Two of the four propellers on a 126 g toy drone turn anticlockwise, seen from above. We need 200,000 of these a year, and owners must be able to change them with a small screwdriver.

- Drive: an upright spigot, 4.3 mm across with two flats 3.6 mm apart at its foot, 17.2 mm tall above its shoulder. Its sides and flats lean in by 0.5 degrees toward the top. All four rotors have the same spigot. Its top has a pilot for a 1.4 x 5 mm screw with a 2.7 mm head.
- Torque available: 5.4 mN m continuously. Hover should leave a good margin.
- Lift: 0.31 N in hover, about 0.54 N at full throttle, up to 5,700 rpm.
- Neighbouring rotors stand 160 mm away, and discs must not come closer than 20 mm.
- A motor cover reaches 1.2 mm below the shoulder's level, out to 22 mm from the axis.
- It will hit grass, furniture and fingers.

Bending beats breaking when a blade hits something, so the propeller is moulded in polypropylene, with blades that thin from about 1.2 mm beside the hub to 0.75 mm at the tip. The tip's corners are rounded to 5 mm for the sake of fingers.

A large disc hovers on less power. At 135 mm across it leaves 25 mm to the next disc, and I estimate 3.7 mN m in hover against the 5.4 available. The two blades are widest, 21.4 mm seen from above, at 18.5 mm radius, and taper outward. Their slope falls from about 19 degrees there to 11 at the tip, where the air comes in faster, and they have 5% camber.

The hub is 20.4 mm tall, which lifts the blades well clear of the motor cover. Its bore follows the spigot's flats with 0.06 mm of play a side, so the flats take the torque and the screw only holds it down. The screw's head sinks into a recess 2.1 mm deep, on a 1.2 mm floor.

The spigots are all alike, so an owner can screw the propeller onto a clockwise rotor, where it pushes down and tips the drone over. Only a mark can warn of that, so both blades carry a raised A on top, 12 mm out from the axis, 3 mm high and 0.2 mm proud. With one on each blade, the propeller stays in balance.

I ask the designer of the clockwise propeller for a B of the same size in the same place. Each of the drone's arms needs the letter of the propeller that belongs on it, or the owner can't tell which goes where. I ask the designer of the upper shell for these, also 3 mm high and 0.2 mm proud, on top of the arms just inboard of the motor covers: an A at the front right and rear left, a B on the other two.

The model, in FreeCAD:

```python
"""Propeller CCW. Heights count from 0.1 mm below the top of its hub; the spigot's shoulder lies at -20.4."""

import math
import FreeCAD as App
import Part
from FreeCAD import Vector

DRAFT = 0.6
DOWN = -1
SMALL_CLEAR_D = 1.6
SPIGOT_D = 4.3
SPIGOT_FLATS = 3.6
PROP_R = 67.5
HUB_L, HUB_TOP_D, HUB_FOOT_D = 20.3, 7.1, 6.3
HUB_SEAT, HUB_FLOOR = 2, 3.2
CAMBER = 0.05
BLADE_ROOT = [  # radius, leading edge, trailing edge, their heights, thickness
    (1.8, 2.6, -2.6, -1, -1.4, 1.3),
    (6, 3.4, -4.8, -0.9, -2.9, 1.2),
    (12, 4.5, -10, -0.8, -5.5, 1),
    (18.5, 5.6, -15.8, -0.7, -8, 0.9),
]
BLADE = [
    BLADE_ROOT[-1],
    (35, 5.7, -13.1, -0.6, -6.5, 0.8),
    (52, 5.3, -10.1, -0.7, -4.7, 0.75),
    (68, 4.6, -7.3, -0.9, -3.2, 0.75),
]
TIP_CORNER = 5
LETTER_AT, LETTER_PROUD = (12, -3), 0.2  # marks the propeller's hand, on both blades for balance
Z_AXIS = Vector(0, 0, 1)


def slope(degrees):
    return math.tan(math.radians(degrees))


def block(x, y, radius=0):
    """A box over the ranges x and y, as high as the hub is long each way, with rounded upright edges."""
    box = Part.makeBox(x[1] - x[0], y[1] - y[0], 2 * HUB_L, Vector(x[0], y[0], -HUB_L))
    if radius:
        box = box.makeFillet(radius, [e for e in box.Edges if e.BoundBox.ZLength > HUB_L])
    return box


def polygon(*points):
    corners = [Vector(*p) for p in points]
    return Part.Face(Part.makePolygon(corners + corners[:1]))


def pillar(d, start, end, draft=0):
    """A round post or cored hole along z, d across at start, that widens toward end by its draft."""
    height = abs(end - start)
    base = Vector(0, 0, min(start, end))
    if not draft:
        return Part.makeCylinder(d / 2, height, base)
    radii = (d / 2, d / 2 + height * slope(draft))[:: 1 if end > start else -1]
    return Part.makeCone(radii[0], radii[1], height, base)


def turned(*points):
    """A body of revolution about z through points (radius, height)."""
    return polygon(*[(r, 0, z) for r, z in points]).revolve(Vector(0, 0, 0), Z_AXIS, 360)


def lead_in(d, z, way, size=0.3):
    """A chamfer in the mouth of a hole that opens at z toward way."""
    return pillar(d - 0.2, z - way * (size + 0.1), z + way * 0.05, 45)


def spline(points):
    curve = Part.BSplineCurve()
    curve.interpolate(Points=points, Parameters=[float(k) for k in range(len(points))])
    return curve.toShape()


def drive_flats(play, start, end, draft):
    """The spigot's socket, that has its full size at start, and narrows toward end by its draft."""
    flat = SPIGOT_FLATS / 2 + play
    narrow = flat - abs(end - start) * slope(draft)
    x = -SPIGOT_D
    wedge = polygon((x, -flat, start), (x, flat, start), (x, narrow, end), (x, -narrow, end))
    return pillar(SPIGOT_D + 2 * play, start, end, -draft).common(wedge.extrude(Vector(2 * SPIGOT_D, 0, 0)))


def letter_a():
    """An A, 3 mm high, with its middle on the origin."""
    outline = polygon((-1.4, -1.5), (1.4, -1.5), (0.35, 1.5), (-0.35, 1.5))
    outline = outline.cut(polygon((-0.4, -0.2), (0.4, -0.2), (0, 0.9)))
    return outline.cut(polygon((-0.9, -1.6), (0.9, -1.6), (0.55, -0.7), (-0.55, -0.7)))


def mean_line(row):
    """Seven points of a blade's cambered mean line, from the leading edge to the trailing edge."""
    r, lead, trail, high, low, _ = row
    return [Vector(r, lead + (trail - lead) * k / 6, high + (low - high) * k / 6 + CAMBER * (lead - trail) * k * (6 - k) / 9) for k in range(7)]


def blade_section(row):
    shares = (0.8, 0.98, 1, 1, 1, 0.98, 0.85)
    upper, lower = ([p + Vector(0, 0, way * row[-1] * share / 2) for p, share in zip(mean_line(row), shares)] for way in (1, -1))
    return Part.Wire([
        spline(upper),
        Part.LineSegment(upper[-1], lower[-1]).toShape(),
        spline(lower[::-1]),
        Part.LineSegment(lower[0], upper[0]).toShape(),
    ])


def loft(rows):
    return Part.makeLoft([blade_section(row) for row in rows], True, False, False, 8)


blade = loft(BLADE_ROOT).fuse(loft(BLADE))
lead, trail = BLADE[-1][1] + 0.8, BLADE[-1][2] - 1.4
tip = block((PROP_R - TIP_CORNER - 1, PROP_R + 2), (trail - 2, lead + 2))
tip = tip.cut(block((PROP_R - 3 * TIP_CORNER, PROP_R), (trail, lead), TIP_CORNER))
blade = blade.cut(tip)

# follows the blade's upper face
letter = letter_a().translated(Vector(*LETTER_AT, -HUB_L)).extrude(Vector(0, 0, HUB_L))
letter = letter.common(blade.translated(Vector(0, 0, LETTER_PROUD)))
blade = blade.fuse(letter).removeSplitter()

propeller = turned((0, -HUB_L), (HUB_FOOT_D / 2, -HUB_L), (HUB_TOP_D / 2, -1.2), (HUB_TOP_D / 2 - 0.02, 0.1), (0, 0.1))
propeller = propeller.multiFuse([blade, blade.rotated(Vector(0, 0, 0), Z_AXIS, 180)]).removeSplitter()
propeller = propeller.cut(pillar(3, -HUB_SEAT, 1, DRAFT))
propeller = propeller.cut(pillar(SMALL_CLEAR_D, -HUB_L, 0))
propeller = propeller.cut(drive_flats(0.06, -HUB_L, -HUB_FLOOR, 0.5))
propeller = propeller.cut(lead_in(SPIGOT_D, -HUB_L, DOWN))

result = propeller.removeSplitter()
Part.show(result)
```
